- Seals a metal tray over the battery locker of a moulded boat hull, against rain and hosing.
- Datum: the centre of the locker's opening, on the hull's flat top.
- Opening: 320 across the boat, 590 along it. Its rim is rounded with a 12 radius, so the flat land begins 12 outside.
- The tray's underside is held 4 above the hull by round spacers, 12 in diameter.
- Spacers stand 190 to each side of the centreline, at 329 and 100 aft and at 45 and 190 forward. Two more stand 130 to each side, 333 forward.
- The tray is taken off now and then for service; the seal should stay with it.
- The hull's top may be slightly uneven.
- 200 a year.

The seal has to run unbroken between the rounded rim and the spacers. The land starts 160 + 12 = 172 mm from the centreline, and the spacers' inner edges lie at 184. I start the foam 1 mm outside the rounding and make it 11 mm wide, so it fills that space up to the spacers. That gives a frame of 346 × 616 mm inside and 368 × 638 mm outside. No screw passes through it.

Closed-cell EPDM foam follows an uneven moulding better than solid rubber and doesn't soak up water. It is 6 mm thick when free, and the spacers stop it at 4, a third of squeeze, however hard the screws are tightened.

I cut it in one piece from sheet by laser, so there are no joints at the corners and no tool to pay for. It is glued to the tray.

The part in build123d (millimetres):

```python
"""Locker gasket. Between hull and tray, unbroken round the locker and inside the bolts."""

from build123d import *

LOCKER = (320, 590)
LOCKER_EDGE = 12
TRAY_FOAM = 6
LOCKER_BEAD = 11
TOP = (Align.CENTER, Align.CENTER, Align.MAX)


def holes(places, diameter, depth=None):
    """Holes in the part being built: to a depth below each place, or through a sheet that lies at it."""
    with Locations(*places):
        Cylinder(diameter / 2, depth or 14, align=TOP if depth else Align.CENTER, mode=Mode.SUBTRACT)


def flat_frame(size, opening, thickness, radius, screw_holes=(), hole=0):
    """A gasket, or with no opening a cover."""
    with BuildPart() as frame:
        with BuildSketch():
            RectangleRounded(*size, radius)
            if opening:
                RectangleRounded(*opening, radius, mode=Mode.SUBTRACT)
        extrude(amount=thickness)
        if screw_holes:
            holes(screw_holes, hole)
    return frame.part


rim = [side + 2 * (LOCKER_EDGE + 1) for side in LOCKER]

result = flat_frame([side + 2 * LOCKER_BEAD for side in rim], rim, TRAY_FOAM, 20)
```
